The sliding half of an adjustable leg link, 355 to 485 mm between joint axes. All heights are below the upper axis unless noted.

The upper joint's arm offers a flat face 16 wide from 68 to 110, with M5 screws at 74 and 94 and 5 mm pins at 83 and 105, standing 6 out. The other half is a channel, 25.1 wide and 8 deep, whose end lies 295 above the lower axis. It has M6 clearance holes every 10 mm from 163 to 283 above that axis, used two at a time, 30 apart. A cuff's block fills the channel up to 113 above that axis, and the bar must stay clear of it at 355. Two M3 screws, 252 above it, poke in from the channel's sides to keep the halves together during setting. On the thigh, a cuff is held by two M4 screws at 171 and 183.

Loads: 92 N m in the plane of walking, and 100 N sideways at the lower joint. 60 a year.

Sideways load sets the section. I take 7075-T6 plate, 8 thick, sawn to 27 x 172 mm, with both edges milled to bring it to 25 wide, which slides in the channel with 0.1 play. A 38 x 7 slot on the centreline saves weight. At its upper end, with the link at 485, 100 N x 365 mm over about 187 mm³ gives 195 MPa, against 503 at yield.

One pair of M6 threads, at 162 and 192, reaches only from 355 to 445 before the channel's holes run out. A second pair at 202 and 232 covers 395 to 485. A 14 mm eye between the lower pair saves a little more.

Grooves 4 wide and 2 deep run along both edges for the M3 screws, 130 between end centres, which is the whole adjustment. The pin holes are reamed: 92 N m over their 22 mm spacing is 4.2 kN a pin, or 139 MPa on 5 x 6 mm of bar. A 1 mm chamfer leads the bar in.

The part in CadQuery (millimetres):

```python
"""Inner bar."""

import cadquery as cq

FIT = 0.02
DOWEL_D = 5
ARM_PAD_Y = 68
ARM_SCREW_Y = (74, 94)
ARM_CUFF_Y = 94
INNER_W, INNER_T, INNER_FROM, INNER_TO = 25, 8, ARM_PAD_Y, 240  # measured down from the upper axis
INNER_NOSE, INNER_EYE, INNER_SLOT, INNER_SLOT_Y = 1, 14, (38, 7), 135  # a lead-in at its end; an eye and a slot along the neutral axis save weight
LOCK_Y, LONG_LOCK_Y, LOCK_SPAN = 177, 217, 30  # two pairs of threads for the locking screws: the lower serves long legs
KEEPER_Y, KEEPER_GROOVE, LINK_RANGE = 252, (4, 2), (355, 485)  # two screws run in grooves, and keep the bars together while their length is set
SPACER_SCREW_Y = 6
CUFF_SCREW_Y = 11

ARM_SCREWS, ARM_PINS = [(0, -y) for y in ARM_SCREW_Y], [(0, y - ARM_CUFF_Y) for y in (-CUFF_SCREW_Y, CUFF_SCREW_Y)]  # the pins carry the torque
LOCK_SCREWS, LONG_LOCK_SCREWS = [[(0, y - middle) for y in (-LOCK_SPAN / 2, LOCK_SPAN / 2)] for middle in (LOCK_Y, LONG_LOCK_Y)]
SPACER_SCREWS = [(0, -SPACER_SCREW_Y), (0, SPACER_SCREW_Y)]
INNER_CUFF_SCREWS = [(x, y - LOCK_Y) for x, y in SPACER_SCREWS]

(shortest, longest), (groove_w, groove_depth) = LINK_RANGE, KEEPER_GROOVE
groove = (
    cq.Workplane("YZ", origin=(-INNER_W / 2, KEEPER_Y - (shortest + longest) / 2, INNER_T / 2))
    .slot2D(longest - shortest + groove_w, groove_w)
    .extrude(groove_depth)
)
bar = (
    cq.Workplane("XY", origin=(0, -(INNER_FROM + INNER_TO) / 2, 0))
    .box(INNER_W, INNER_TO - INNER_FROM, INNER_T, centered=(True, True, False))
    .edges("|Z and <Y")
    .chamfer(INNER_NOSE)
    .cut(groove)
    .cut(groove.mirror("YZ"))
)
result = (
    bar.faces(">Z")
    .workplane(origin=(0, 0, 0))
    .pushPoints(LOCK_SCREWS + LONG_LOCK_SCREWS)
    .hole(6)
    .pushPoints([(0, -LONG_LOCK_Y)])
    .hole(INNER_EYE)
    .pushPoints([(0, -INNER_SLOT_Y)])
    .slot2D(*INNER_SLOT, angle=90)
    .cutThruAll()
    .pushPoints(INNER_CUFF_SCREWS)
    .hole(4)
    .pushPoints(ARM_SCREWS)
    .hole(5)
    .pushPoints(ARM_PINS)
    .hole(DOWEL_D + FIT)
)
```
